- One sheet of a servo motor's rotor core, which is 68 long and carries magnets on its outside.
- Shaft: 30 mm press seat with a keyway 6 wide and 1.8 deep.
- Ten flat-backed magnets in each of two rows, 18.5 wide, their backs 31 from the axis. The second row must sit 3 degrees round from the first, to cancel cogging.
- Peak torque of the whole core is 21.48 N m, both ways. The motor starts and stops all day, so inertia counts.
- Each magnet must find its place without a jig.
- Made in 2,720,000 a year, 136 to a motor.

At this number the sheet is stamped on a progressive die, from 0.5 mm electrical steel bought with bonding varnish. The die makes the ten flats at no extra cost; on a solid core they would be milled.

Lugs 0.8 high between the flats place the magnets, with 0.1 to spare each side. A tab in the bore drops into the keyway. At peak each sheet passes 0.16 N m, so its tab bears 11 N, about 16 MPa.

The ring of poles is turned 1.5 degrees from symmetry about the tab. Turned over, the same sheet has it 1.5 degrees the other way, so one die serves both rows. Ten 10 mm windows lie under the magnets' centres, where little flux runs round the core. They take off about 0.4 kg and 2 kg cm² over the stack.

CAD program (build123d, mm):

```python
"""Rotor lamination."""

import math
from functools import cache
from build123d import *

SHEET_T = 0.5
POLES = 10
ROW_SKEW = 3
MAGNET_SEAT = 31
MAGNET_W = 18.5
ROTOR_WINDOW_D = 10
ROTOR_WINDOW_PCD = 45
MAGNET_LUG_H = 0.8
CORE_KEYWAY_W, CORE_KEYWAY_DEPTH, CORE_TAB_PLAY = 6, 1.8, 0.1
POLE_ANGLES = [k * 360 / POLES + ROW_SKEW / 2 for k in range(POLES)]
ROTOR_SEAT_D = 30


def polar(radius, angle):
    return radius * math.cos(math.radians(angle)), radius * math.sin(math.radians(angle))


def circle_of(diameter, angles):
    return [polar(diameter / 2, angle) for angle in angles]


def rotor_outline():
    """A flat for each magnet, with a lug between them."""
    half = MAGNET_W / 2 + 0.1
    pole = [(MAGNET_SEAT + MAGNET_LUG_H, -half), (MAGNET_SEAT, -half), (MAGNET_SEAT, half), (MAGNET_SEAT + MAGNET_LUG_H, half)]
    return [tuple(Vector(point).rotate(Axis.Z, angle))[:2] for angle in POLE_ANGLES for point in pole]


ROTOR_WINDOWS = circle_of(ROTOR_WINDOW_PCD, POLE_ANGLES)


@cache
def make_rotor_lamination():
    """The tab lies half the skew off the middle between two poles, so that the second row is the same sheet turned over."""
    with BuildPart() as sheet:
        with BuildSketch():
            Polygon(*rotor_outline(), align=None)
            Circle(ROTOR_SEAT_D / 2, mode=Mode.SUBTRACT)
            with Locations((0, CORE_KEYWAY_DEPTH - CORE_TAB_PLAY - ROTOR_SEAT_D / 2)):
                Rectangle(CORE_KEYWAY_W - CORE_TAB_PLAY, CORE_KEYWAY_DEPTH, align=(Align.CENTER, Align.MAX))
            with Locations(ROTOR_WINDOWS):
                Circle(ROTOR_WINDOW_D / 2, mode=Mode.SUBTRACT)
        extrude(amount=SHEET_T)
    return sheet.part


result = make_rotor_lamination()
```
